Each side of a toy robot's head is a flap that snaps onto a hinge and is raised by hand through about 42 degrees. The fixed half of that hinge is wanted, 100,000 a year. Its datum is the centre of its underside. It presses onto four studs, 4.84 mm across and 1.7 high, at (±4, ±4) mm, and carries the same four studs for the roof, 3.2 mm up; all but the hinge keeps within a 16 × 16 mm field. The flap's clip is centred on y = 0, 6.0 mm wide and 5.8 mm across outside, with a 3.12 mm bore and a 2.9 mm mouth, and it turns about a line parallel to y at x = 11.1, z = 1.6. A child may push the clip on with 20 N. The flap must stay where it is put.

The clip's bore sets the bar: at 3.2 mm it is 0.08 mm tight, so friction works against the flap's weight, and it still snaps through the 2.9 mm mouth. Whether the flap stays up at every angle is to be tested on trial shots. The bar lies 3.2 mm from the plate's edge and the clip needs 2.9 mm, so it turns 0.3 mm clear.

Two arms, each 2.0 mm wide, carry the bar and leave 6.2 mm between them for the 6.0 mm clip. Pushed with 20 N, the bar sees at most 20 × 6.2 / 4 = 31 N mm, or 10 MPa in a 3.2 mm round. ABS bears that easily.

The rest is a plate of 15.8 mm square with four studs on top. Below, 1.5 mm walls and one 6.51 mm tube in the middle grip the studs.

It is injection moulded. The parting face lies at the underside and steps up to the middle of the bar, so the round bar leaves the mould without slides.

The model, in CadQuery:

```python
"""Bar plate."""

import cadquery as cq

PITCH = 8.0
PLATE = 3.2
GAP = 0.1  # a piece ends this far inside the grid
WALL = 1.5
ROOF = 1.2
DRAFT = 0.6  # degrees
STUD_D = 4.84  # 0.04 tight between walls, tubes and posts
STUD_H = 1.7
LEAD_IN = 0.3  # chamfer on studs
TUBE_D = 6.51
TUBE_BORE = 4.4
BAR_D = 3.2
BAR_OUT = 3.1  # hinge bar's axis from the edge of the 16 mm field
CLIP_W = 6.0


def size(studs):
    return studs * PITCH - 2 * GAP


def studs(nx, ny, z):
    return (
        cq.Workplane("XY", origin=(0, 0, z))
        .rarray(PITCH, PITCH, nx, ny)
        .circle(STUD_D / 2)
        .extrude(STUD_H)
        .faces(">Z")
        .edges()
        .chamfer(LEAD_IN)
    )


def underside(depth):
    """The room under a brick, with the tube that grips the studs."""
    room = cq.Workplane("XY").rect(size(2) - 2 * WALL, size(2) - 2 * WALL).extrude(depth, taper=DRAFT)
    tube = cq.Workplane("XY").circle(TUBE_D / 2).extrude(depth, taper=-DRAFT)
    bore = cq.Workplane("XY").circle(TUBE_BORE / 2).extrude(depth, taper=DRAFT)
    return room.cut(tube).union(bore)


def brick():
    """A plate with two by two studs."""
    return (
        cq.Workplane("XY")
        .rect(size(2), size(2))
        .extrude(PLATE, taper=DRAFT)
        .cut(underside(PLATE - ROOF))
        .union(studs(2, 2, PLATE))
    )


def make_bar_plate():
    reach, arm = PITCH + BAR_OUT, 2.0
    radius = BAR_D / 2 - GAP
    part = brick()
    for y in (-(CLIP_W + arm) / 2 - GAP, (CLIP_W + arm) / 2 + GAP):
        part = part.union(
            cq.Workplane("XZ", origin=(reach, y, PLATE / 2))
            .moveTo(-(BAR_OUT + 1), -radius)
            .lineTo(0, -radius)
            .threePointArc((radius, 0), (0, radius))
            .lineTo(-(BAR_OUT + 1), radius)
            .close()
            .extrude(arm / 2, both=True)
        )
    bar = (
        cq.Workplane("XZ", origin=(reach, 0, PLATE / 2))
        .circle(BAR_D / 2)
        .extrude((CLIP_W + arm) / 2, both=True)
    )
    return part.union(bar)


result = make_bar_plate()
```
